Three anodised pressure housings, each a tube 185 mm in diameter, lie along an underwater vehicle in a pyramid. Two yokes hold them, so 12 are needed a year.

Take as datum the point midway between the two lower tubes. Their axes are at y ±100, z 0; the upper tube's is at y 0, z 175. Below is a saddle 30 mm thick whose top face is at z −1, with tapped M8 holes at y ±217. Above, a strap comes down over the upper tube: its lower face is at z 176, and its M8 screws come down at y ±122.

The yoke must grip the lower pair and carry the upper housing, about 36 kg in air, with shocks of 3 g on deck. It must not scratch the tubes' coating or join them electrically to other metal. Sea water.

One piece does both jobs: it is the lid of the lower saddle and the seat of the upper housing. I rout it from 30 mm HDPE sheet, which is softer than the anodising, insulates and doesn't take up water.

- **Grip:** the underside is at z 1, which leaves 2 mm to the saddle. The screws draw this gap together and squeeze the tubes.
- **Seats:** three arcs of 185 mm diameter. At least 15 mm of plastic remains between any two tubes.
- **Load:** 36 kg at 3 g on two yokes is 530 N each. Over 185 × 30 mm that is 0.1 MPa.
- **Lower screws:** ears 26 mm wide and 20 mm thick with 9 mm holes, open from above.
- **Upper screws:** M8 threads 22 mm deep in shoulders at z 174, so the strap has its own 2 mm gap. The upper housing comes out without loosening the lower two.

CAD program (build123d, mm):

```python
"""Pod yoke, drawn lying flat on the brief's datum: x here is the brief's y, y here is its z (up), and z runs along the tubes, 0 at mid-thickness."""

from build123d import *

PITCH = {3: 0.5, 4: 0.7, 5: 0.8, 6: 1.0, 8: 1.25, 10: 1.5, 12: 1.75}
CLEAR = {3: 3.4, 4: 4.5, 5: 5.5, 6: 6.6, 8: 9, 10: 11}  # ISO 273 medium
POD_D = 185
POD_Y = 100
POD_RISE = 175
SADDLE_T = 30
SADDLE_Y = 230
STRAP_Y = 135
SADDLE_EAR = 26
UP = (0, 0, 1)
TO_PORT = (0, 1, 0)
SIDES = (-1, 1)
BELOW = (Align.CENTER, Align.CENTER, Align.MAX)


def facing(x, y, z, way=UP):
    """A place whose z points along way."""
    return Plane((x, y, z), x_dir=(0, 1, 0) if abs(way[0]) > 0.999 else Vector(1, 0, 0) - Vector(way) * way[0], z_dir=way).location


def outline(*corners):
    """A closed outline through (x, y) or (x, y, corner radius)."""
    if sum(a[0] * b[1] - b[0] * a[1] for a, b in zip(corners, corners[1:] + corners[:1])) < 0:
        corners = corners[::-1]
    with BuildSketch() as sketch:
        Polygon(*[c[:2] for c in corners], align=None)
        for c in corners:
            if len(c) > 2:
                fillet(sketch.vertices().sort_by_distance((c[0], c[1], 0))[0], c[2])
    return sketch.sketch


def drill(d, depth, *places):
    with Locations(*places):
        Cylinder(d / 2, depth, align=BELOW, mode=Mode.SUBTRACT)


def tap(d, depth, *places, pitch=None):
    """A blind thread, with its core hole three pitches deeper."""
    pitch = pitch or PITCH[d]
    drill(d, depth, *places)
    drill(round(d - pitch + 0.01, 1), depth + 3 * pitch, *places)


def yoke_ear(end):
    return [(end, 1), (end, 21), (end - SADDLE_EAR, 21, 4.5)]


def ear_screws(end):
    return [facing(s * (end - SADDLE_EAR / 2), 21, 0, TO_PORT) for s in SIDES]


with BuildPart() as part:
    half = [*yoke_ear(SADDLE_Y), (SADDLE_Y - SADDLE_EAR, 62, 30), (STRAP_Y, 135, 30), (STRAP_Y, POD_RISE - 1)]
    extrude(outline(*half, *[(-c[0], *c[1:]) for c in half[::-1]]), SADDLE_T / 2, both=True)
    drill(POD_D, SADDLE_T, *[(s * POD_Y, 0, SADDLE_T / 2) for s in SIDES], (0, POD_RISE, SADDLE_T / 2))
    drill(CLEAR[8], 20, *ear_screws(SADDLE_Y))
    tap(8, 22, *[Pos(0, POD_RISE - 22) * p for p in ear_screws(STRAP_Y)])

result = part.part
```
